Housing of an electric gripper; it guides two jaws and holds their drive. 400 a year, dusty air. Datum: base centre, z up, mm.
- Machine: M8 threads (±60, ±22); M8 cross bolts x ±38.1, z 85; 8 mm side dowels x ±38.1, z 66.
- Jaws slide along x on z 102, tipped by 67 N m each; keels 24.7 wide, 10 deep. Rubber stops 29 x 9 x 6, faces x ±37.2.
- Top plate 129 x 60: M6 at x 0, ±52.7, y ±24.5; 4 mm dowels (26, −21.5), (−26, 21.5).
- Wedge: 32 mm shank; head 48.5 x 16, stopped at z 85.2. Magnet arms 7 wide, x ±7.25, to y ±21.5.
- Sensors: 4 mm, (±7.25, ±25.9).
- Drive, from below: seat z 53, 38 mm cap to z 58.7; M5 (±12.5, ±22.5); dowels (0, ±23); 26 mm motor x 32.5, to z 78.5.
- Cover: 1.5 mm sheet round sides, ends and base. Plug: −x end, z 47.5, 19 mm nut.

The body is guide, frame and mounting block in one, with accurate features on every side. I mill it from 6061-T6 on all six sides and hard anodise it, because the jaws and the wedge slide on it.

The cross bolts and the motor compete for height. The bays stop at z = 79.3, which clears the motor by 0.8 mm and leaves 1.5 mm under the 8.4 mm cross holes. The bays' outer ends are half round, since a square corner would cut into the M8 base threads.

From above come a 32 H7 bore for the shank, a channel 25 mm wide and 10.5 mm deep for the keels, and a slot whose floor stops the wedge. Cross slots at the channel's ends hold the rubber stops by their ears. The sides are recessed 2.7 mm and the ends 1.9 mm, so the cover lies within the 140 x 60 mm outline. The feet stand 4 mm below the legs and leave room for the cover's floor.

The model, in CadQuery:

```python
"""Body."""

import math
import cadquery as cq

BODY_L, BODY_W, BODY_H = 140, 60, 102
SHOULDER_ANGLE = 30  # the ends lean in to meet the top plate
SCALLOP_DEPTH, SCALLOP_ANGLE, SCALLOP_Z, SCALLOP_R = 6, 30, 57, 50
FOOT_H, FOOT_R = 4, 3
MOUNT_X, MOUNT_Y, MOUNT_M, MOUNT_DEPTH = 60, 22, 8, 16  # base pattern: 4 x M8 on 120 x 44
MOUNT_SEAT_D, MOUNT_SEAT_DEPTH = 12, 2.5
CROSS_X, CROSS_Z, CROSS_D, CROSS_SEAT_D, CROSS_SEAT_DEPTH = 38.1, 85, 8.4, 15, 8  # side pattern for M8 cap screws
SIDE_PIN_Z, SIDE_PIN_D, SIDE_PIN_DEPTH = 66, 8, 8.5  # for 8 mm dowels, ISO 8734
SENSOR_X, SENSOR_MOUTH, SENSOR_MOUTH_DEPTH = 7.25, 5, 2
SENSOR_Y, SENSOR_D, SENSOR_NECK = 25.9, 4.2, 3  # C-slot for 4 mm round cylinder sensors, which slide in past the screw's head
SIDE_RECESS, END_RECESS = 2.7, 1.9
WINDOW_X, CEILING_Z, WINDOW_R = 46, 53, 2  # drive bay
BAY_X, BAY_W, BAY_TOP, BAY_R = 38, 39, 79.3, 8.5  # pockets for the motor and the leads
RELIEF_D, RELIEF_DEPTH = 39, 6.5  # room for the bearing retainer
PLUG_SLOT_W = 23  # the plug's nut slides up this slot
GUIDE_D = 32  # H7 bore for the wedge
CHANNEL_W, CHANNEL_DEPTH = 25, 10.5  # for the jaws' keels
RIB_SLOT_L, RIB_SLOT_W = 62, 17  # for the wedge's ribs
POCKET_R = 4.5
LEAD_IN = 0.5
PLATE_L = 129
BOLT_X = 52.7
BOLT_Y = 24.5
BOLT_M = 6
DOWEL_D = 4
DOWEL_IN = 7
DOWEL_PRESS = 0.02
DOWEL_ROOM = 1.5
PLATE_DOWELS = [(26, -21.5), (-26, 21.5)]
TRACK_H = 18
STROKE = 10  # each jaw
KEEL_X = 38
BUFFER_T = 6
BUFFER_SLOT_L = 32
BUFFER_SQUEEZE = 0.8
BUFFER_X = KEEL_X - BUFFER_SQUEEZE + BUFFER_T / 2
WEDGE_ANGLE = 30
WEDGE_Z = BODY_H + TRACK_H - 0.5
HEAD_H = 17
MAGNET_Y = 18
ARM_W = 7
ARM_GAP = 0.7
WEDGE_TRAVEL = STROKE / math.tan(math.radians(WEDGE_ANGLE))
RIB_SLOT_DEPTH = BODY_H - (WEDGE_Z - HEAD_H - WEDGE_TRAVEL)  # its floor stops the wedge when the jaws are shut
CARRIER_BOLTS = [(x, y) for x in (-12.5, 12.5) for y in (-22.5, 22.5)]
CARRIER_DOWELS = [(0, -23), (0, 23)]
CARRIER_M = 5
COVER_GAP = 0.3
SIDE_COVER_L = 102
SIDE_COVER_TOP = 74.3
SIDE_COVER_R = 16
END_COVER_W, END_COVER_TOP, END_COVER_R, COVER_SCREW_Z = 29, 70, 10, 65
OVERLAY_T = 1
TAB_X = 22
TAB_SLOT_D = 12
TAB_SLOT_L = 22
TAB_SLOT_DEPTH = 3.7
GASKET_REBATE, GASKET_REBATE_TOP, GASKET_REBATE_R = 0.8, 58.5, 8.5
TAB_SLOT_Z = SIDE_COVER_TOP + COVER_GAP + TAB_SLOT_DEPTH - TAB_SLOT_D / 2
PLUG_Z = 47.5
THREADS = {3: (0.5, 2.5, 3.4, 2.5), 5: (0.8, 4.2, 5.5, 4), 6: (1, 5, 6.6, 5), 8: (1.25, 6.8, 9, 6)}
BOLT_DEPTH, CARRIER_BOLT_DEPTH, SMALL_DEPTH = 14, 10, 7  # full thread under M6, M5 and M3 screws
BOLTS = [(x, y) for x in (-BOLT_X, 0, BOLT_X) for y in (-BOLT_Y, BOLT_Y)]
SENSORS = [(x, y) for x in (-SENSOR_X, SENSOR_X) for y in (-SENSOR_Y, SENSOR_Y)]
MOUNTS = [(x, y) for x in (-MOUNT_X, MOUNT_X) for y in (-MOUNT_Y, MOUNT_Y)]


def tan(degrees):
    return math.tan(math.radians(degrees))


def polar(radius, degrees):
    return radius * math.cos(math.radians(degrees)), radius * math.sin(math.radians(degrees))


def turned(*points):
    """A solid of revolution about z through (radius, z) points."""
    return cq.Workplane("XZ").polyline(points).close().revolve(360, (0, 0, 0), (0, 1, 0)).val()


def drilled_depth(m, depth):
    return depth + 3 * THREADS[m][0]


def tapped_hole(m, depth):
    """A blind thread that runs down from z = 0, with its tap drill."""
    core, floor = THREADS[m][1] / 2, -drilled_depth(m, depth)
    return turned((0, 0), (m / 2, 0), (m / 2, -depth), (core, -depth), (core, floor), (0, floor - core * tan(20)))


def bore(d, depth, lead=LEAD_IN, point=False):
    """A bore that runs down from z = 0, with its lead-in; a reamed one ends in the drill's point."""
    return turned((0, 0), (d / 2 + lead, 0), (d / 2, -lead), (d / 2, -depth), (0, -depth - point * d / 2 * tan(20)))


def placed(tool, plane, points):
    """Copies of a tool at points on a plane."""
    return cq.Workplane(plane).pushPoints(points).eachpoint(lambda loc: tool.moved(loc), True)


def tongue(width, bottom, top, radius):
    """A panel with two round upper corners."""
    return (
        cq.Sketch()
        .push([(0, (bottom + top) / 2)])
        .rect(width, top - bottom)
        .reset()
        .vertices(">Y")
        .fillet(radius)
    )


def feet():
    x, y = SIDE_COVER_L / 2 + COVER_GAP, END_COVER_W / 2 + COVER_GAP
    return (
        cq.Workplane("XY")
        .box(BODY_L / 2 - x, BODY_W / 2 - y, FOOT_H, centered=False)
        .edges("|Z and <X and <Y")
        .fillet(FOOT_R)
        .translate((x, y, 0))
        .mirror("XZ", union=True)
        .mirror("YZ", union=True)
    )


def bay():
    return (
        cq.Workplane("XY")
        .moveTo(BAY_X, -BAY_W / 2)
        .threePointArc((BAY_X + BAY_W / 2, 0), (BAY_X, BAY_W / 2))
        .hLine(-BAY_W / 2)
        .vLine(-BAY_W)
        .close()
        .extrude(BAY_TOP)
        .edges("|Z and <X")
        .fillet(BAY_R)
    )


def side_recess():
    return tongue(SIDE_COVER_L + 2 * COVER_GAP, 0, SIDE_COVER_TOP + COVER_GAP, SIDE_COVER_R + COVER_GAP)


def gasket_rebate():
    return tongue(SIDE_COVER_L + 2 * COVER_GAP, 0, GASKET_REBATE_TOP, GASKET_REBATE_R)


def end_recess():
    return tongue(END_COVER_W + 2 * COVER_GAP, 0, END_COVER_TOP + COVER_GAP, END_COVER_R + COVER_GAP)


def scallops():
    """The four corner cuts: a flat that runs out on a radius above the foot."""
    across = cq.Vector(*polar(1, 90 - SCALLOP_ANGLE))
    plane = cq.Plane((BODY_L / 2, BODY_W / 2, 0), across, across.cross(cq.Vector(0, 0, 1)))
    outside = 2 * SCALLOP_DEPTH
    runout_z = SCALLOP_Z - math.sqrt(SCALLOP_R**2 - (SCALLOP_R - SCALLOP_DEPTH - outside) ** 2)
    return (
        cq.Workplane(plane)
        .moveTo(outside, 1.5 * BODY_H)
        .lineTo(-SCALLOP_DEPTH, 1.5 * BODY_H)
        .lineTo(-SCALLOP_DEPTH, SCALLOP_Z)
        .tangentArcPoint((outside, runout_z), relative=False)
        .close()
        .extrude(2.5 * SCALLOP_DEPTH, both=True)
        .mirror("XZ", union=True)
        .mirror("YZ", union=True)
    )


def side_plane(s, inset=0):
    return cq.Plane((0, s * (BODY_W / 2 - inset), 0), (-s, 0, 0), (0, s, 0))


def end_plane(s, inset=0):
    return cq.Plane((s * (BODY_L / 2 - inset), 0, 0), (0, s, 0), (s, 0, 0))


top = cq.Plane((0, 0, BODY_H), (1, 0, 0), (0, 0, 1))
ceiling = cq.Plane((0, 0, CEILING_Z), (1, 0, 0), (0, 0, -1))
base = cq.Plane((0, 0, 0), (1, 0, 0), (0, 0, -1))
shoulder_z = BODY_H - (BODY_L - PLATE_L) / 2 / tan(SHOULDER_ANGLE)
half = [(BODY_L / 2, FOOT_H), (BODY_L / 2, shoulder_z), (PLATE_L / 2, BODY_H)]
window = (
    cq.Workplane("XZ")
    .placeSketch(tongue(2 * WINDOW_X, 0, CEILING_Z, WINDOW_R))
    .extrude(BODY_W / 2, both=True)
)
body = (
    cq.Workplane("XZ")
    .polyline(half + [(-x, z) for x, z in half[::-1]])
    .close()
    .extrude(BODY_W / 2, both=True)
    .cut(window)
    .union(feet())
    .cut(scallops())
)

# recesses for the cover, and the side mounting pattern
for s in (-1, 1):
    body = (
        body.copyWorkplane(cq.Workplane(side_plane(s)))
        .placeSketch(side_recess())
        .cutBlind(-SIDE_RECESS)
        .pushPoints([(0, 0)])
        .placeSketch(gasket_rebate())
        .cutBlind(-SIDE_RECESS - GASKET_REBATE)
        .pushPoints([(-CROSS_X, CROSS_Z), (CROSS_X, CROSS_Z)])
        .cboreHole(CROSS_D, CROSS_SEAT_D, CROSS_SEAT_DEPTH)
    )
    body = (
        body.copyWorkplane(cq.Workplane(side_plane(s, OVERLAY_T)))
        .pushPoints([(-TAB_X, TAB_SLOT_Z), (TAB_X, TAB_SLOT_Z)])
        .slot2D(TAB_SLOT_L, TAB_SLOT_D)
        .cutBlind(OVERLAY_T - SIDE_RECESS)
    )
    pin_bore = bore(SIDE_PIN_D, SIDE_PIN_DEPTH - SIDE_RECESS)
    body = body.cut(placed(pin_bore, side_plane(s, SIDE_RECESS), [(-CROSS_X, SIDE_PIN_Z), (CROSS_X, SIDE_PIN_Z)]))
for s in (-1, 1):
    body = (
        body.copyWorkplane(cq.Workplane(end_plane(s)))
        .placeSketch(end_recess())
        .cutBlind(-END_RECESS)
        .cut(placed(tapped_hole(3, SMALL_DEPTH), end_plane(s, END_RECESS), [(0, COVER_SCREW_Z)]))
    )
body = (
    body.copyWorkplane(cq.Workplane(end_plane(-1)))
    .moveTo(-PLUG_SLOT_W / 2, 0)
    .lineTo(-PLUG_SLOT_W / 2, PLUG_Z)
    .threePointArc((0, PLUG_Z + PLUG_SLOT_W / 2), (PLUG_SLOT_W / 2, PLUG_Z))
    .lineTo(PLUG_SLOT_W / 2, 0)
    .close()
    .cutBlind(BAY_X + BAY_W / 4 - BODY_L / 2)
)

# from below: base threads, bays, seat of the drive
dowel_bore = bore(DOWEL_D - DOWEL_PRESS, DOWEL_IN + DOWEL_ROOM, 0.3, point=True)
body = (
    body.cut(placed(bore(MOUNT_SEAT_D, MOUNT_SEAT_DEPTH, 0.3), base, MOUNTS))
    .cut(placed(tapped_hole(MOUNT_M, MOUNT_SEAT_DEPTH + MOUNT_DEPTH), base, MOUNTS))
    .cut(bay())
    .cut(bay().mirror("YZ"))
    .cut(cq.Workplane(ceiling).circle(RELIEF_D / 2).extrude(-RELIEF_DEPTH))
    .cut(placed(tapped_hole(CARRIER_M, CARRIER_BOLT_DEPTH), ceiling, CARRIER_BOLTS))
    .cut(placed(dowel_bore, ceiling, CARRIER_DOWELS))
)

# from above: the wedge's guide, room for keels, ribs and magnets, sensor grooves
channel_lead_in = (
    cq.Workplane("YZ")
    .polyline(
        [
            (-CHANNEL_W / 2, BODY_H - LEAD_IN),
            (CHANNEL_W / 2, BODY_H - LEAD_IN),
            (CHANNEL_W / 2 + 2 * LEAD_IN, BODY_H + LEAD_IN),
            (-CHANNEL_W / 2 - 2 * LEAD_IN, BODY_H + LEAD_IN),
        ]
    )
    .close()
    .extrude(BUFFER_X, both=True)
)
groove_depth = BODY_H - SIDE_COVER_TOP
body = (
    body.copyWorkplane(cq.Workplane(top))
    # for the keels; the cross slot at each end holds a buffer by its ears
    .rect(2 * BUFFER_X, CHANNEL_W)
    .cutBlind(-CHANNEL_DEPTH)
    .pushPoints([(-BUFFER_X, 0), (BUFFER_X, 0)])
    .slot2D(BUFFER_SLOT_L, BUFFER_T, 90)
    .cutBlind(-CHANNEL_DEPTH)
    .cut(channel_lead_in)
    # where the arms of the magnet holders run
    .pushPoints([(-SENSOR_X, 0), (SENSOR_X, 0)])
    .slot2D(2 * MAGNET_Y + ARM_W + 2 * ARM_GAP, ARM_W + 2 * ARM_GAP, 90)
    .cutBlind(-RIB_SLOT_DEPTH - ARM_GAP)
    .pushPoints([(0, 0)])
    .placeSketch(cq.Sketch().rect(RIB_SLOT_L, RIB_SLOT_W).vertices().fillet(POCKET_R))
    .cutBlind(-RIB_SLOT_DEPTH)
    .pushPoints(SENSORS)
    .circle(SENSOR_D / 2)
    .cutBlind(-groove_depth)
    .rarray(2 * SENSOR_X, BODY_W, 2, 2)
    .rect(SENSOR_NECK, BODY_W - 2 * SENSOR_Y)
    .cutBlind(-groove_depth)
    .rarray(2 * SENSOR_X, BODY_W, 2, 2)
    .rect(SENSOR_MOUTH, 2 * SENSOR_MOUTH_DEPTH)
    .cutBlind(-groove_depth)
    .cut(placed(bore(GUIDE_D, BODY_H - CEILING_Z), top, [(0, 0)]))
    .cut(placed(tapped_hole(BOLT_M, BOLT_DEPTH), top, BOLTS))
    .cut(placed(dowel_bore, top, PLATE_DOWELS))
)

result = body
```
